A robotic hand is carried on a tube, and this part joins the two.

- Hand side: an aluminium flange 2 mm thick, with a 7.7 mm hole that has two flats 5.8 mm apart. An M5 washer and thin nut can be reached from the far side.
- Tube side: 14 mm outside, 12 mm bore, with a 3 mm cross hole 4.5 mm from its end for a spring pin.
- The tube's end stands 28.5 mm behind the flange.
- The hand must not turn on the tube when someone twists it.
- A push on a fingertip, with the hand's weight, bends the joint with 2.1 N m.
- It is in full view and gets handled, so it should look finished and not rust indoors.
- One per hand, 500 a year.

Nearly every feature is round about one axis, so I turn it from free-cutting steel, mill two flats, cross drill it and chrome it.

At the front a 9 mm boss bears on the flange. Ahead of it is a 7.5 mm pilot with flats 5.6 mm apart, which stops the hand turning. The pilot is 1.8 mm long, shorter than the flange is thick, so the nut clamps the flange and not the pilot. An M5 stud follows, with a thread relief 3.9 mm across.

The boss bears on a narrow ring round the hole. To keep it from gaping under 2.1 N m, the stud needs about 2,100 x 4 x 4.5/(4.5² + 3.85²) = 1,100 N. A nut at 1.8 N m gives roughly 1,800 N, or 150 MPa in the relief.

At the back an 11.8 mm plug goes 20 mm into the tube, with a 3 mm hole for the pin. The body between is 14 mm across to match the tube, waisted to 10.8 mm, with a fine ring groove near the tube's end.

The model, in FreeCAD:

```python
"""Wrist spigot."""

import math

import FreeCAD as App
import Part
from FreeCAD import Vector

M5 = 5
LEAD_IN = 0.3               # chamfer of the pilot's end and of the body's edge at the tube
TUBE_D = 14
TUBE_WALL = 1
STUD_L, RELIEF_D, RELIEF_L = 7, 3.9, 1.3    # M5 stud, through the flange
PILOT_D = 7.5
PILOT_FLATS = 5.6
PILOT_L = 1.8
BOSS_D, BOSS_L = 9, 2.5     # bears on the flange
COLLAR_L, NECK_D, NECK_L, SPIGOT_L, SPIGOT_CHAMFER = 2, 10.8, 16.5, 26, 0.5
SEAM_AT, SEAM_W, SEAM_DEPTH = 3, 0.5, 0.2   # ring groove, from the tube's end
PLUG_D, PLUG_L = TUBE_D - 2 * TUBE_WALL - 0.2, 20       # inside the tube
PIN_D, PIN_AT, PIN_ANGLE = 3, 4.5, 40       # spring pin through tube and spigot


def spigot_profile():
    """(radius, z) from the stud's tip to the plug's end; z = 0 is the collar's face."""
    r, c, slope = TUBE_D / 2, SPIGOT_CHAMFER, (TUBE_D - NECK_D) / 2
    stud = [(M5 / 2 - c, STUD_L), (M5 / 2, STUD_L - c), (M5 / 2, PILOT_L + RELIEF_L), (RELIEF_D / 2, PILOT_L + RELIEF_L), (RELIEF_D / 2, PILOT_L)]
    pilot = [(PILOT_D / 2 - LEAD_IN, PILOT_L), (PILOT_D / 2, PILOT_L - LEAD_IN), (PILOT_D / 2, 0)]
    boss = [(radius, z + BOSS_L) for radius, z in [*stud, *pilot, (BOSS_D / 2, 0), (BOSS_D / 2, -BOSS_L)]]
    body = [(r - c, 0), (r, -c), (r, -COLLAR_L), (NECK_D / 2, -COLLAR_L - slope), (NECK_D / 2, slope - COLLAR_L - NECK_L), (r, -COLLAR_L - NECK_L),
            (r, LEAD_IN - SPIGOT_L), (r - LEAD_IN, -SPIGOT_L)]
    plug = [(PLUG_D / 2, -SPIGOT_L), (PLUG_D / 2, c - SPIGOT_L - PLUG_L), (PLUG_D / 2 - c, -SPIGOT_L - PLUG_L)]
    return boss, body, plug


profile = [corner for stretch in spigot_profile() for corner in stretch]
points = [Vector(radius, 0, z) for radius, z in [(0, profile[0][1]), *profile, (0, profile[-1][1])]]
outline = Part.makePolygon(points + points[:1])
spigot = Part.Face(outline).revolve(Vector(0, 0, 0), Vector(0, 0, 1), 360)

for side in (1, -1):
    x = side * (PILOT_FLATS + BOSS_D) / 2
    spigot = spigot.cut(Part.makeBox(BOSS_D, BOSS_D, PILOT_L, Vector(x - BOSS_D / 2, -BOSS_D / 2, BOSS_L)))

seam_base = Vector(0, 0, SEAM_AT - SPIGOT_L)
seam = Part.makeCylinder(TUBE_D, SEAM_W, seam_base).cut(
    Part.makeCylinder(TUBE_D / 2 - SEAM_DEPTH, SEAM_W, seam_base))
spigot = spigot.cut(seam)

pin_angle = math.radians(PIN_ANGLE)
pin_axis = Vector(math.cos(pin_angle), math.sin(pin_angle), 0)
pin_start = Vector(0, 0, -SPIGOT_L - PIN_AT) - pin_axis * (TUBE_D / 2)
spigot = spigot.cut(Part.makeCylinder(PIN_D / 2, TUBE_D, pin_start, pin_axis))

result = spigot.removeSplitter()
Part.show(result)
```
